A measuring head hangs beside the tool flange of a small robot arm, and this part joins the two. Any tilt shifts the measured spot, which lies about 200 mm below the flange's face.

Datum: the tool flange's face and axis.
- Flange to ISO 9409-1-50-4-M6: four M6 threads on Ø50, 9.6 deep; recess Ø31.5; pin hole Ø6 on the same circle, 90° from the head's direction.
- Head: its flat back stands upright, 47 mm from the axis. It has four M5 threads, 10 deep, 20 mm either side of the middle, at 32 and 62 mm below the flange's face. Under them two M4 screw heads stand 4 mm out of the back, from 73 mm below the flange's face; the bracket must end above these.
- Head mass 1.6 kg, centre about 89 mm from the axis.
- The head must come off and go back without disturbing the flange joint. All screws are reached with a straight key.
- People work beside it, so no sharp edges.
- 1,000 a year.

Two faces at a right angle, stiff enough not to move the spot: I mill an angle from solid 6061-T6 bar, so there is no joint between them to slip.

Both legs are 12 mm thick and 63 mm wide, and the upright one is 72 mm high. The head's weight puts 1.6 × 9.81 × 0.089 = 1.4 N m on it. Over its full height it bends by 1,400 × 72 / (69,000 × 9,072) = 0.00016 rad, about 0.03 mm at the spot.

A spigot of Ø31.38, 3 mm high, enters the recess with 0.12 mm play, enough for the pressed-in pin to find its hole and set the angle. M6 × 20 screws engage 8 mm in the flange, and M5 × 20 engage 8 mm in the head. The M6 heads stand 12 mm clear of the upright leg, so the key goes straight in. Outer edges are chamfered by 0.3 mm; tumbling breaks those inside the angle before black anodising.

The M5 screws alone would place the head badly: their Ø5.5 holes leave 0.25 mm all round, 25 mm from the middle of the four, so a refitted head could turn by 0.01 rad and move the spot by 1.5 mm. Two Ø4 m6 × 18 pins place it instead. They are pressed into the upright leg, flush with its inner face, 20 mm either side of the middle and 47 mm below the flange's face, and stand 6 mm into the head's back. I ask the head's designer for a reamed hole there for one pin and a level slot, 6 mm long, for the other, both 7.5 mm deep and 4.02 to 4.04 mm wide after anodising. That leaves each pin at most 0.02 mm either way, so the head can turn by (0.02 + 0.02) / 40 = 0.001 rad, and the spot comes back to within 0.2 mm.

The model, in build123d:

```python
"""Head bracket."""

from build123d import *

SNUG = 0.02  # holes of pressed dowels are this much tight
LEAD_IN = 0.5
EDGE_BREAK = 0.3  # on cut edges that a hand meets
ISO_RIM, ISO_PCD, ISO_RECESS, ISO_PIN = 63, 50, 31.5, 6
HEAD_BACK, HEAD_DROP = 47, 57  # from the tool axis, and below the tool face
HEAD_BOLTS = [(x, z) for x in (-20, 20) for z in (-5, 25)]
HEAD_PIN, HEAD_PIN_SPOTS = 4, [(-20, 10), (20, 10)]  # these place the head, as its screws have play
BRACKET_T, BRACKET_H = 12, 72
BRACKET_SPIGOT = ISO_RECESS - 0.12  # play enough for the dowel to find its hole
CLEAR = {2.5: 2.9, 3: 3.4, 4: 4.5, 5: 5.5, 6: 6.6, 8: 9}
DOWN = (Align.CENTER, Align.CENTER, Align.MAX)


def chamfered(corners):
    """Corners (diameter, z) or (diameter, z, chamfer) of a closed half section, as points (radius, z)."""
    points = [Vector(c[0] / 2, c[1]) for c in corners]
    out = []
    for k, (corner, point) in enumerate(zip(corners, points)):
        near = (points[k - 1], points[(k + 1) % len(points)])
        out += [point + (other - point).normalized() * corner[2] for other in near] if len(corner) > 2 else [point]
    return [(p.X, p.Y) for p in out]


def half_section(corners):
    with BuildSketch(Plane.XZ) as section:
        Polygon(*chamfered(corners), align=None)
    return section.sketch


HEAD_SEAT = Pos(0, -HEAD_BACK, -HEAD_DROP) * Rot(90, 0, 0)


def bracket_outline():
    with BuildSketch() as outline:
        Circle(ISO_RIM / 2)
        Rectangle(ISO_RIM, HEAD_BACK, align=(Align.CENTER, Align.MAX))
    return outline.sketch


with BuildPart() as bracket:
    extrude(bracket_outline(), amount=-BRACKET_T)
    with Locations((0, BRACKET_T / 2 - HEAD_BACK, 0)):
        Box(ISO_RIM, BRACKET_T, BRACKET_H, align=DOWN)
    end, *_, top = bracket.edges().group_by(Axis.Z)
    chamfer(top + end + bracket.edges().filter_by(Axis.Z).group_by(Axis.Y)[0], EDGE_BREAK)  # tumbling breaks the edges inside the angle
    revolve(half_section([(0, 0), (BRACKET_SPIGOT, 0), (BRACKET_SPIGOT, 3, LEAD_IN), (0, 3)]), Axis.Z)
    with PolarLocations(ISO_PCD / 2, 4, 45):
        Hole(CLEAR[6] / 2)
    with Locations((ISO_PCD / 2, 0)):
        Hole((ISO_PIN - SNUG) / 2)
    with Locations(HEAD_SEAT):
        with Locations(*HEAD_BOLTS):
            Hole(CLEAR[5] / 2, BRACKET_T)
        with Locations(*HEAD_PIN_SPOTS):
            Hole((HEAD_PIN - SNUG) / 2, BRACKET_T)

result = bracket.part
```
